A drone's satellite receiver, with a compass in it, is taped on top of a thin mast. Design the seat for it.

The mast ends in a plain aluminium rod, 4 mm in diameter, square-cut. The receiver's base is 30 mm across and flat. The compass has to be turned to face forward once the craft is built, and then stay there. The seat must also come off again, because a sleeve lower on the mast can be removed only over the rod's top.

The mast folds down beside an arm, which leaves 26 mm of room all round the rod's axis. Side knocks of 10 N are possible. Keep it light, since it sits at the end of a slender rod, and use no magnetic material for the body. 3,000 a year.

A compass rules out steel for the body, and a round seat on a round rod suits turning, so the piece is turned from 6061-T6 bar and anodised.

The plate is 35 mm across and 2 mm thick. That leaves a 2.5 mm border round the receiver's base and stays well inside the 26 mm radius. The top is closed, so the tape has a full flat face.

Below it a 10 mm hub makes the piece 9 mm high and holds a blind 4.1 mm hole, 7 mm deep. The rod stops at its end, which fixes the height.

An M3 set screw enters the hub from one side, 3.5 mm above its lower face. Slackened, it lets the seat turn to aim the compass or lift off for the sleeve; tightened, it holds both height and direction. Only one threaded hole is needed. The piece weighs about 6 g.

The model, in FreeCAD:

```python
"""Mast disc."""

import FreeCAD as App
import Part
from FreeCAD import Vector

LEAD_IN = 0.3
M3 = 3
ROD_HOLE = 4.1
DISC_D, DISC_T, DISC_HUB_D, DISC_H, DISC_SOCKET, DISC_SET_Z = 35, 2, 10, 9, 7, 3.5


def turned(profile):
    """A solid of revolution about z from (radius, z) corners."""
    points = [Vector(x, 0, z) for x, z in profile]
    face = Part.Face(Part.makePolygon(points + points[:1]))
    return face.revolve(Vector(0, 0, 0), Vector(0, 0, 1), 360)


r, hub, hole, c = DISC_D / 2, DISC_HUB_D / 2, ROD_HOLE / 2, LEAD_IN
disc = turned([(hole, 0), (hub - c, 0), (hub, c), (hub, DISC_H - DISC_T), (r - c, DISC_H - DISC_T), (r, DISC_H - DISC_T + c), (r, DISC_H - c), (r - c, DISC_H), (0, DISC_H),
               (0, DISC_SOCKET), (hole, DISC_SOCKET)])
disc = disc.cut(Part.makeCylinder(M3 / 2, hub + 1, Vector(0, 0, DISC_SET_Z), Vector(-1, 0, 0)))  # set screw

result = disc
Part.show(result)
```
